This cross wall parts the battery bay from the drive bay of a driverless pallet stacker. Positions are x from the centreline and z from the floor, in mm.

- Two leg bars, 108 wide and 60 high, end on its rear face at x ±200, undersides at z 18.
- Side walls: inner faces at x ±362, above z 152. Skirt: inner faces at x ±390, below that.
- The drive wheel's 5.4 kN passes through it into the legs. The wheel stands 169 mm ahead of the front face.
- Welded to the front face: the drive deck, 464 wide, z 338 to 350; two webs under it, x ±216 to ±224; the drive floor, z 142 to 152. Welded to the rear face: the battery floor, z 142 to 152.
- Front face: an 18 kg pump unit with M10 threads at x 228 and 308, z 600; an electrics panel on M6 at x -330 and 90, z 475 and 640; a bracket on M6 at x ±56, z 844.
- Cable clamps on M5: x ±28, z 843; x -342 and -242, z 250.
- Battery cables pass at x 140 to 215, z 770 to 830; their frame has M5 at x 134 and 221, z 764 and 836.
- 12 mm hoses pass at x 263 and 308, z 124.
- 200 a year.

One flat plate can meet every neighbour here, so it is laser cut from 7.9 mm S355 and welded in. The outline follows the walls: 780 mm wide up to z 152, then 724 mm between the side walls up to z 855.

A tongue 540 mm wide reaches down to z 22. It backs the leg ends over 56 of their 60 mm and leaves 4 mm at the foot for a weld. The drive wheel's 5.4 kN over the width of the two legs is only 5,400 / (2 x 108 x 7.9) = 3.2 MPa. Its lever does more: the drive deck, 197 mm over the drive floor, presses on the plate with 5,400 x 169 / 197 = 4.6 kN, half of it at each end of the deck, 130 mm from a side wall. In a strip 197 mm high, hinged at the walls, that makes about 2,300 x 130 / (197 x 7.9² / 6) = 146 MPa. S355 yields at 355 MPa, so the plate holds 2.4 times the load. Strength and the threads both ask for this thickness: M6 gets more than its own diameter.

The M5 and M6 holes are tapped. The pump's screws pass through 11 mm holes from behind into the pump's own threads. The hose holes are 30 mm, to take grommets, and the cable window has 20 mm corners.

The part in build123d (millimetres):

```python
"""Front bulkhead, drawn flat: y is the height over the floor, and z runs from the rear face at 0 to the front face."""

import math
from build123d import *

T5 = 4.76
T8 = 7.94
BRACKET_SCREWS = [(-56, 844), (56, 844)]
FLOOR_TOP = 152
SKIRT_PLAN = (395, -850, 90, 300, 200, 45)
SKIRT_IN = SKIRT_PLAN[0] - T5
SIDE_X = 362
WALL_FOOT = 60
FRONT_WALL_TOP = 855
LEG_Z = 18
RAM_X = 308
PORT_Z = 124
PANEL_SCREWS = [(x, z) for x in (-330, 90) for z in (475, 640)]
PUMP_X = 268
PUMP_Z = 600
HOSE_WAY_D = 30
CLAMP_MARGIN = 14
POWER_WINDOW = (140, 215, 770, 830)
POWER_SCREWS = [(x, z) for x in (134, 221) for z in (764, 836)]
LOOM_CLAMP_SCREWS = [(-28, -23), (28, -23)]
FRONT_CLAMP = (0, FRONT_WALL_TOP + 11)
LEAD_WAYS = [(36 - 8 * k, 6 if k < 3 else 4) for k in range(10)]  # the leads from nose and tiller
LEAD_X = -292
LEAD_CLAMP_Z = 250
CUT = Mode.SUBTRACT


def turn_at(points, k):
    """Directions into and out of corner k, and the angle that it turns to the left."""
    a, b, c = (Vector(*points[i % len(points)][:2]) for i in (k - 1, k, k + 1))
    into, out = (b - a).normalized(), (c - b).normalized()
    return into, out, math.atan2(into.cross(out).Z, into.dot(out))


def run(points, closed=False):
    """Lines and arcs through corners (x, y) or (x, y, radius)."""
    edges, ends = [], []
    for k, (x, y, *radius) in enumerate(points):
        a = b = corner = Vector(x, y)
        if radius and radius[0] > 0:
            into, out, angle = turn_at(points, k)
            leg = radius[0] * math.tan(abs(angle) / 2)
            a, b = corner - into * leg, corner + out * leg
            edges.append(Edge.make_tangent_arc(a, into, b))
        ends.append((a, b))
    pairs = zip(ends, ends[1:] + ends[:closed])
    return edges + [Edge.make_line(p[1], q[0]) for p, q in pairs if (p[1] - q[0]).length > 1e-6]


def face(points):
    flat = Face(Wire(run(points, True)))
    return flat if flat.normal_at().Z > 0 else -flat


def outline(points, mode=Mode.ADD):
    add(face(points), mode=mode)


def oblong(x0, x1, y0, y1, r=0, mode=Mode.ADD):
    outline([(x0, y0, r), (x1, y0, r), (x1, y1, r), (x0, y1, r)], mode)


def holes(spots, d):
    with Locations(*spots):
        Circle(d / 2, mode=CUT)


def both(*spots):
    """The spots and their mirror images, with the first coordinate negated."""
    return [(s * x, *rest) for s in (-1, 1) for x, *rest in spots]


def grid(dx, dy, x=0, y=0):
    return [(x + i * dx / 2, y + j * dy / 2) for i in (-1, 1) for j in (-1, 1)]


def mirrored(points):
    """A right half, and its left half after it."""
    return points + [(-x, *rest) for x, *rest in points[::-1]]


def clamp_screws(ways, x=0, y=0):
    """One on each side of a clamp's ways."""
    return shifted(both((ways[0][0] + CLAMP_MARGIN, 0)), (x, y))


def wall_outline(top):
    return mirrored([(SKIRT_IN, WALL_FOOT), (SKIRT_IN, FLOOR_TOP), (SIDE_X, FLOOR_TOP), (SIDE_X, top, 0)])


HOSE_X = (RAM_X, RAM_X - 45)


def shifted(spots, by):
    return [(x + by[0], y + by[1]) for x, y in spots]


with BuildPart() as p:
    with BuildSketch():
        outline(wall_outline(FRONT_WALL_TOP))
        oblong(-270, 270, LEG_Z + 4, WALL_FOOT + 1)
        holes(PANEL_SCREWS + BRACKET_SCREWS, 6)
        holes(grid(80, 0, PUMP_X, PUMP_Z)[::2], 11)
        holes([(x, PORT_Z) for x in HOSE_X], HOSE_WAY_D)
        oblong(*POWER_WINDOW, 20, CUT)
        holes(POWER_SCREWS + shifted(LOOM_CLAMP_SCREWS, FRONT_CLAMP) + clamp_screws(LEAD_WAYS, LEAD_X, LEAD_CLAMP_Z), 5)
    extrude(amount=T8)

result = p.part
```
